Implement side of an ISO 730 category 2 lower link. The tractor's link ball sits between two of these, 56 mm apart, on a 28 mm pin. The pin lies 65 mm behind the rear face of an 80 × 80 × 4 box beam, level with its middle; the beam's corners are rounded to 8 mm. The parts are welded to that face.

At rest each pair carries 3.9 kN downward and 4.9 kN toward the beam. Reckon with three times that when the tractor hits a rut with the implement lifted. The pin is a bought one and is pulled by hand at every hitching, often dirty. The machine has two such pairs, which makes 160 pieces a year.

At 65 mm reach, the downward load bends the ear in its own plane, so it needs height at the foot. The beam's flat is 80 − 2 × 8 = 64 mm high, and the foot uses all of it.

In 12 mm S355 the foot has 12 × 64² ÷ 6 = 8,190 mm³. One ear's share in a rut, 5.9 kN × 65 mm, gives 47 MPa. The push toward the beam adds 7.4 kN ÷ 768 mm² = 10 MPa.

Round the pin the outline has a 34 mm radius, which leaves almost 20 mm of steel about the hole. The hole is 28.5 mm: half a millimetre of play lets a dirty pin go in by hand, and saves any boring after welding.

So the part is finished by the laser alone, then welded and powder coated. It is symmetrical and fits any of the four places.

The part in build123d (millimetres):

```python
"""Link ear. The origin is on the pin's axis, the beam's rear face lies at y = -65, and x is vertical on the machine."""

import math
from build123d import *

EAR_R = 32
LINK_PIN = 28
HITCH_EAR_T = 12
HITCH_REACH = 65
UP = (0, 0, 1)
STANDING = (Align.CENTER, Align.CENTER, Align.MIN)


def boss(diameter, spots, way, length, mode=Mode.ADD):
    with Locations(*[Plane(spot, z_dir=way) for spot in spots]):
        Cylinder(diameter / 2, length, align=STANDING, mode=mode)


def drill(diameter, spots, way, depth):
    boss(diameter, spots, way, depth, Mode.SUBTRACT)


def eye_outline(radius, left, right):
    """A lug: round about the origin, with straight flanks down to the two ends of its foot."""
    def touch(point, side):
        turn = math.atan2(point[1], point[0]) + side * math.acos(radius / math.hypot(*point))
        return radius * math.cos(turn), radius * math.sin(turn)

    with BuildSketch() as outline:
        with BuildLine():
            Polyline(touch(left, -1), left, right, touch(right, 1))
            ThreePointArc(touch(right, 1), (0, radius), touch(left, -1))
        make_face()
    return outline.sketch


pin = LINK_PIN

# Takes an ISO 730 category 2 pin
with BuildPart() as ear:
    extrude(eye_outline(EAR_R + 2, (-32, -HITCH_REACH), (32, -HITCH_REACH)), amount=HITCH_EAR_T)
    drill(pin + 0.5, [(0, 0, 0)], UP, HITCH_EAR_T)

result = ear.part
```
